A strapped battery slides and chafes on bare metal. Design the layer between it and the top deck of a quadcopter, 2,000 a year.

The battery weighs 0.9 kg, is 50 mm wide, and presses with 56 N. Measure from the deck's centre line, y toward the tail. The deck is 48 mm wide from y = -77 to 26, wider round the screws, and 38 mm from y = 46 to 92. Screw heads, 5.7 mm across and 1.65 mm high, stand at (±34.5, -44) and (±32, 33); stay off them.

Slanted windows in the deck must stay open. On each side three have corners at x = 18, Y and Y - 11, and x = 6, Y - 11.5 and Y - 22.5, with Y = -28, -3 and 22. Two more have corners at x = 14, Y and Y - 11, and x = 4, Y - 9 and Y - 20, with Y = 42 and 67. End the layer short of the deck's other windows, which the strap and the leads need: they lie behind y = 72, ahead of y = -65 at the centre, and at the sides ahead of a line from (±11.5, -55.5) to (±19.7, -51.8).

It must stay put when the battery is changed, wet or dry.

The layer has to grip, cushion and stick. I use 1.5 mm closed-cell sponge rubber with an adhesive back: closed cells don't soak up water, and the adhesive needs no fixings.

The pad is about 135 mm long. It is 45 mm wide along the deck's middle and 35 mm toward the tail, so its edge stays inside the deck's. It widens to 54.6 mm near the front screws and still clears their heads by 4 mm.

Ten windows repeat those of the deck. A steel-rule die cuts them and the outline in one stroke, so they keep their places relative to each other.

The screw heads stand 0.15 mm above the pad. A 50 mm battery lies between them and rests on the sponge alone.

The model, in CadQuery:

```python
"""Battery pad."""

import math
import cadquery as cq

PAD = 1.5  # closed-cell CR sponge
CORNER = 1.5  # smallest corner radius of the windows, as in the deck
CHEVRON_PITCH, CHEVRON_ROWS, CHEVRON_HEIGHT = 25, 3, 11
WIDE_CHEVRON = (6, 18, -28, 11.5)  # inner x, outer x, y of the first one's rear corner, sweep
NARROW_CHEVRON = (4, 14, 42, 9)
PAD_OUTLINE = [
    (0, -66, 6), (12.5, -53.5, 8), (22, -50.3, 3), (27.3, -46, 3), (27.3, -41.5, 3), (22.5, -35, 6), (22.5, 27, 6),
    (25.5, 32, 4), (25, 38.5, 5), (17.7, 48, 10), (17.7, 67, 5), (15.8, 71.5, 2), (11.5, 71, 3), (0, 60.5, 3),
]


def contour(nodes):
    """The closed wire through an anticlockwise list of corners (x, y, radius), bounded by tangent lines and arcs."""
    corners = [cq.Vector(x, y) for x, y, _ in nodes]
    ways = [(corners[k] - corners[k - 1]).normalized() for k in range(len(nodes))]
    arcs = []
    for (_, _, radius), corner, way_in, way_out in zip(nodes, corners, ways, ways[1:] + ways[:1]):
        back = radius * math.tan(way_in.getAngle(way_out) / 2)
        start = corner - way_in * back
        end = corner + way_out * back
        arcs.append(((start.x, start.y), (end.x, end.y)))
    wire = cq.Workplane("XY").moveTo(*arcs[-1][1])
    for start, end in arcs:
        wire = wire.lineTo(*start).tangentArcPoint(end, relative=False)
    return wire.close()


def opposite(nodes):
    """The same nodes on the -x side, still anticlockwise."""
    return [(-x, y, r) for x, y, r in reversed(nodes)]


def whole(half):
    return half + opposite([n for n in half if n[0]])


def pair(nodes):
    return [nodes, opposite(nodes)]


def chevrons(inner, outer, first, sweep, rows=CHEVRON_ROWS):
    tips = [first + row * CHEVRON_PITCH for row in range(rows)]
    return [window for y in tips for window in pair([
        (outer, y - CHEVRON_HEIGHT, 2), (outer, y, CORNER), (inner, y - sweep, 2), (inner, y - sweep - CHEVRON_HEIGHT, CORNER)])]


PAD_WINDOWS = chevrons(*WIDE_CHEVRON) + chevrons(*NARROW_CHEVRON, rows=CHEVRON_ROWS - 1)

pad = contour(whole(PAD_OUTLINE)).extrude(PAD)
for window in PAD_WINDOWS:
    pad = pad.cut(contour(window).extrude(PAD))

result = pad
```
